- Crosswise lifting beam of a low vehicle. It rises 50 out of a trough in the deck and carries half of a 500 kg rack.
- Datum, lowered: x from the vehicle's middle, y from the jack's crankshaft, z from the floor; mm.
- Trough: walls at y −92 and 68, up to z 265; floor at z 203. A plate on it fills y −81 to 57, up to z 213. No gap may open beside the raised beam.
- Top: a rubber pad, 460 by 124 by 5, whose top must lie at z 271.
- Lifting rods: one at each end, at x ±213, pinned at y 0, z 242, between brackets fixed under the beam.
- Guide posts: 28 mm heads at x ±205, y −60, tops at z 262, each held by an M8 screw from above.
- End caps: inner faces at x ±231.
- Load: 2,450 N, at worst at mid-span. Dry, indoors; 300 a year.

An inverted channel does two jobs here: its flanges stiffen the beam and close the gap. It is 6 mm S235, laser cut and folded twice.

At 154 mm wide it has 3 mm of air to each trough wall, and its flanges pass outside the plate on the trough's floor. They are 57 mm deep: 6 mm off the floor when down, and still 6 mm inside the trough when raised.

At mid-span, 2,450 N on 426 mm between the rods gives 261 N m. The section's modulus is about 10,200 mm³, so the stress is 26 MPa.

The guide posts decide whether the beam slides or jams. Welding in the brackets warps the sheet, so both posts' seats are cut afterwards, in one set-up. Each is 28 mm across and 2 mm deep, which leaves 4 mm under the screw's head.

The model, in CadQuery:

```python
"""Beam."""

import cadquery as cq

HALF_WIDTH = 240
SHEET = 3
WEB = 6
INSIDE = HALF_WIDTH - SHEET
BEAM_Y = 227
BEAM_WIDTH, BEAM_TOP, BEAM_HALF = 154, 266, INSIDE - 3 - SHEET  # its caps run 3 inside the sides
BEAM_DEPTH = 57
CRANK_Y = 215
BEAM_OFFSET = CRANK_Y - BEAM_Y
POST_HEAD_D = 28
POST_PILOT = 2
GUIDE_X = 205
GUIDE_Y = -60
CLEAR = {3: 3.4, 4: 4.5, 5: 5.5, 6: 6.6, 8: 9, 10: 11}


def pair(spacing):
    return -spacing / 2, spacing / 2


BEAM_UNDER = BEAM_TOP - WEB
BEAM_FOOT = BEAM_TOP - BEAM_DEPTH

inside = (
    cq.Workplane("XY", origin=(0, BEAM_OFFSET, BEAM_FOOT))
    .box(2 * BEAM_HALF, BEAM_WIDTH - 2 * WEB, BEAM_DEPTH - WEB, centered=(True, True, False))
    .edges("|X and >Z")
    .fillet(8)
)

beam = (
    cq.Workplane("XY", origin=(0, BEAM_OFFSET, BEAM_FOOT))
    .box(2 * BEAM_HALF, BEAM_WIDTH, BEAM_DEPTH, centered=(True, True, False))
    .edges("|X and >Z")
    .fillet(8 + WEB)
    .cut(inside)
)

under = cq.Plane(origin=(0, GUIDE_Y, BEAM_UNDER), xDir=(1, 0, 0), normal=(0, 0, -1))
beam = (
    beam.copyWorkplane(cq.Workplane(under))
    .pushPoints([(x, 0) for x in pair(2 * GUIDE_X)])
    .cboreHole(CLEAR[8], POST_HEAD_D, POST_PILOT)  # the guide posts' seats
)

result = beam
```
